Between the first two joints of a robot arm, a member carries 123 N m in work and up to 390 N m in an emergency stop, with cables inside. Take the second joint's axis as Z and its ring as z = 0: that joint's unit fills a 114 mm bore up to z = 62 mm, has eight M5 threads and a 4 mm dowel on a 103 mm circle in its end, and is wired from behind through a 92 mm opening; the first joint's axis runs along X at z = 30 mm, with its ring at x = 210 mm and an equal unit reaching 62 mm inward, threaded for eight radial M5 screws 53 mm from the ring. Below z = 0 the next arm segment turns about Z. Its barrel keeps within a 65 mm radius; its neck, 100 mm wide, runs on outward, rises above z = 0 from 85 mm out and to z = 15 mm from 152 mm out, and swings to stops 137° either side of -X. Both rings are 124 mm across, the arm is washed down, and 1,000 are built a year.

Two bores at right angles, joined by a hollow neck, would waste most of a solid block. I cast the link in A356 in a permanent die with sand cores, then machine both bores, which leaves 5 mm of wall round them.

In the barrel, an 8 mm deck closes the bore at z = 62 mm. The second joint's screws pass through it from behind. Above the deck the casting is open for wiring, with a joint face and three M3 threads for a cap. A notch in the deck leads the cables into the neck.

At the other end no key can get behind the joint unit, so eight countersunk screws enter from outside, their heads 0.9 mm under the skin. One dowel hole at each end fixes the angle. The neck's wall is 3.4 mm as cast, and its underside drops below z = 0 only outside the 65 mm radius. There the next segment's neck, at its stops, is still 7° short of touching it.

The part in CadQuery (millimetres):

```python
"""Shoulder link."""

import math
import cadquery as cq

GAP = 2.5  # a link ends this far from the middle of its light ring
R, SEAM, ROW, BORE, DEPTH, HOLE, PCD, WALL = 62, 70, 53, 114, 62, 92, 103, 6.2
SCREW, SCREW_CLEAR = 5, 5.5  # ISO 273 medium
SEAT_SCREWS = 8
SEAT_CLOCK = 22.5  # the axial screws stand between the radial ones
SEAT_PIN = 4
SEAT_PIN_WAY = 33.75
PIN_BOSS_W, PIN_BOSS_L = 8.5, 8  # cast in a link's tube for that dowel
SINK = 0.9  # radial screw heads lie this far under the skin
LEAD_IN = 0.5
LENGTH, RISE, CROWN, BLEND, DECK = 210, 30, 101, 24, 70
TONGUE = (68, 35, 40)  # start, slope, radius
SCREWS = [(-52, 0), (62, 35), (62, -35)]
# x, inner, outer, half width, fullness
NECK = [
    (0, 8, 86, 50, 2.3),
    (60, 5, 90, 53, 2.2),
    (85, -4, 91, 55, 2.1),
    (108, -16, 92, 58, 2),
    (130, -27, 92, 61, 2),
    (154, -32, 92, 62, 2),
    (210, -32, 92, 62, 2),
]
DOME_FULLNESS, DOME_SKIRT = 2.4, 3
NECK_WALL = 3.4
STOCK = 1.5  # on cast faces that are machined
CABLE_NOTCH = 20  # in the deck, toward the neck
CAP_SCREW = 3
SPOT_FACE = 10
FIT = 0.03


def row_slopes(rows):
    rates = [[(v - u) / (b[0] - a[0]) for u, v in zip(a, b)] for a, b in zip(rows, rows[1:])]
    between = [[2 * p * q / (p + q) if p * q > 0 else 0 for p, q in zip(a, b)] for a, b in zip(rates, rates[1:])]
    return [rates[0], *between, rates[-1]]


NECK_SLOPES = row_slopes(NECK)


def row_at(x):
    """The neck's row at x, on curves that pass through the given rows and never overshoot them."""
    x = min(max(x, NECK[0][0]), NECK[-1][0])
    k = min(sum(row[0] <= x for row in NECK), len(NECK) - 1) - 1
    step = NECK[k + 1][0] - NECK[k][0]
    t = (x - NECK[k][0]) / step
    return [a + t * t * (3 - 2 * t) * (b - a) + step * t * (1 - t) * ((1 - t) * p - t * q)
            for a, b, p, q in zip(NECK[k], NECK[k + 1], NECK_SLOPES[k], NECK_SLOPES[k + 1])]


def off_oval(u, v, a, b, n):
    """How far (u, v) lies outside the oval of half axes a and b and fullness n."""
    u, v = abs(u) / a + 1e-9, abs(v) / b + 1e-9
    size = (u ** n + v ** n) ** (1 / n)
    return (size - 1) / math.hypot((u / size) ** (n - 1) / a, (v / size) ** (n - 1) / b)


def off_barrel(r, z):
    """How far a point lies outside a barrel that closes in a dome."""
    spring = SEAM - DOME_SKIRT
    return off_oval(r, max(z - spring, 0), R, CROWN - spring, DOME_FULLNESS)


def blended(a, b, width):
    """Two bodies joined by a blend of that width."""
    return min(a, b) - max(1.5 * width - abs(a - b), 0) ** 3 / (13.5 * width * width)


def ease(t):
    return math.sin(math.pi / 2 * min(max(t, 0), 1)) ** 2


def off_link(x, y, z, seat_wall, neck_wall):
    """How far a point lies outside a link's skin, or outside the room behind those walls."""
    _, inner, outer, half, fullness = row_at(x)
    wall = neck_wall + (seat_wall - neck_wall) * ease((x - LENGTH + 100) / 35)
    neck = off_oval(y, z - (inner + outer) / 2, half, (outer - inner) / 2, fullness) + wall + (max(45 - x, 0) / 8) ** 2
    barrel = off_barrel(math.hypot(x, y), z) + seat_wall
    return blended(barrel, neck, 2 + BLEND * ease(z / 40) * (1 - 0.5 * ease((z - SEAM + 10) / 25)))


def link_body(seat_wall=0, neck_wall=0):
    """Barrel, neck and cap of a link as one smooth solid; with walls, the room inside it.
    It is lofted through sections that fan out from the barrel's ring, round the corner and on to the next ring."""
    sections, count, round_count = [], 48, 40
    for row in range(count + 1):
        t = row / count
        turn = math.pi / 2 * math.sin(math.pi / 2 * t)
        across = cq.Vector(-math.cos(turn), 0, math.sin(turn))
        pivot = cq.Vector(R + 4 + (LENGTH - R + seat_wall) * t ** 3, 0, 1 - (5 + seat_wall) * (1 - t) ** 12)
        centre = pivot + across * (R + (RISE - R) * t)
        outline = []
        for k in range(round_count):
            angle = math.tau * (k + 0.5) / round_count
            way = across * (-math.cos(angle)) + cq.Vector(0, math.sin(angle), 0)
            reach, step = 16, 8
            while step > 0.001:
                far = centre + way * (reach + step)
                if off_link(far.x, far.y, far.z, seat_wall, neck_wall) < 0:
                    reach += step
                else:
                    step /= 2
            outline.append(centre + way * reach)
        sections.append(outline + outline[:1])
    skin = cq.Face.makeSplineApprox(sections, tol=0, minDeg=3, maxDeg=3)
    rims = [edge for edge in skin.Edges() if (edge.startPoint() - edge.endPoint()).Length < 0.001]
    ends = [cq.Face.makeFromWires(cq.Wire.assembleEdges([rim])) for rim in rims]
    return cq.Workplane(obj=cq.Solid.makeSolid(cq.Shell.makeShell([skin, *ends])))


def polar(r, angle):
    return r * math.cos(math.radians(angle)), r * math.sin(math.radians(angle))


def rods(spots, d, start, end, plane="XY"):
    """Round bodies along the plane's normal, which are taken away as holes."""
    return cq.Workplane(plane).workplane(offset=start).pushPoints(spots).circle(d / 2).extrude(end - start)


# The ring at the far end of the link, with Z pointing into the link
TUBE = cq.Plane(origin=(LENGTH, 0, RISE), xDir=(0, 0, 1), normal=(-1, 0, 0))

# The whole outside of the link and its cap, from ring to ring
skin = (
    link_body()
    .cut(cq.Workplane("XY").workplane(offset=GAP).circle(R + 3).extrude(-20))
    .cut(cq.Workplane("YZ", origin=(LENGTH - GAP, 0, RISE)).rect(200, 200).extrude(20))
)

# All that lies on the cap's side of its joint
start, slope, radius = TONGUE
cap_side = (
    cq.Workplane("XZ", origin=(0, 90, 0))
    .polyline([(-90, SEAM), (start, SEAM), (start + 45 / math.tan(math.radians(slope)), SEAM + 45), (-90, SEAM + 45)])
    .close()
    .extrude(180)
    .edges("|Y")
    .edges(cq.selectors.NearestToPointSelector((start, 0, SEAM)))
    .fillet(radius)
)

# The cored room of the link, with the deck that the drive is screwed to left standing
deck_z, deck_h = DEPTH - STOCK, SEAM - DEPTH + 2 * STOCK
notch = (
    cq.Workplane("XY", origin=(BORE / 2 + 1, 0, deck_z))
    .box(40, CABLE_NOTCH, deck_h, centered=(False, True, False))
    .edges("|Z")
    .fillet(6)
)
deck = (
    cq.Workplane("XY", origin=(DECK - 100, 0, deck_z))
    .rect(200, 200)
    .extrude(deck_h)
    .cut(rods([(0, 0)], HOLE - 2 * STOCK, deck_z, deck_z + deck_h))
    .cut(notch)
)
pin_boss = (
    cq.Workplane(TUBE)
    .workplane(offset=DEPTH - STOCK)
    .transformed(rotate=(0, 0, 90 + SEAT_PIN_WAY))
    .center(PCD / 2 + 5, 0)
    .slot2D(10 + PIN_BOSS_W, PIN_BOSS_W)
    .extrude(PIN_BOSS_L + STOCK)
)
room = link_body(WALL, NECK_WALL).cut(deck).cut(pin_boss)

# The bore for a drive, along Z from its ring, with its lead-in
seat_bore = (
    cq.Workplane("XZ")
    .polyline([(0, GAP - 1), (BORE / 2 + LEAD_IN + 1, GAP - 1), (BORE / 2, GAP + LEAD_IN), (BORE / 2, DEPTH), (0, DEPTH)])
    .close()
    .revolve(360, (0, 0), (0, 1))
    .rotate((0, 0, 0), (0, 0, 1), 160)
)
tube_bore = cq.Workplane(obj=seat_bore.val().moved(cq.Location(TUBE)))

seat_spots = [polar(PCD / 2, SEAT_CLOCK + 360 * k / SEAT_SCREWS) for k in range(SEAT_SCREWS)]
# Where the cap's joint stops being flat
flat_end = start - radius * math.tan(math.radians(slope / 2))
# The screws of the deck that stand beyond its flat
spot_faced = [(x, y) for x, y in SCREWS + seat_spots if x + 3 > flat_end]

part = (
    skin.cut(cap_side)
    .cut(room)
    .cut(seat_bore)
    .cut(tube_bore)
    .cut(rods([(0, 0)], HOLE, DEPTH - 2, SEAM + 2))
    .cut(rods(seat_spots, SCREW_CLEAR, DEPTH - 2, SEAM + 2))
    .cut(rods(SCREWS, CAP_SCREW, DEPTH - 2, SEAM + 2))
    .cut(rods(spot_faced, SPOT_FACE, SEAM, SEAM + 4))
    .cut(rods([polar(PCD / 2, 90 - SEAT_PIN_WAY)], SEAT_PIN + FIT, DEPTH - 1, DEPTH + PIN_BOSS_L + 1))
    .cut(rods([polar(PCD / 2, 90 + SEAT_PIN_WAY)], SEAT_PIN + FIT, DEPTH - 1, DEPTH + PIN_BOSS_L + 1, TUBE))
)

# Holes for ISO 10642 screws, each inward from the tube's skin
head = 2.24 * SCREW
countersunk = (
    cq.Workplane("XZ")
    .polyline([
        (R + 1, ROW),
        (R + 1, ROW + head / 2 + SINK + 1),
        (R - SINK - (head - SCREW_CLEAR) / 2, ROW + SCREW_CLEAR / 2),
        (R - 8, ROW + SCREW_CLEAR / 2),
        (R - 8, ROW),
    ])
    .close()
    .revolve(360, (0, ROW), (1, ROW))
)
for k in range(SEAT_SCREWS):
    screw = countersunk.rotate((0, 0, 0), (0, 0, 1), 360 * k / SEAT_SCREWS)
    part = part.cut(cq.Workplane(obj=screw.val().moved(cq.Location(TUBE))))

result = part
```
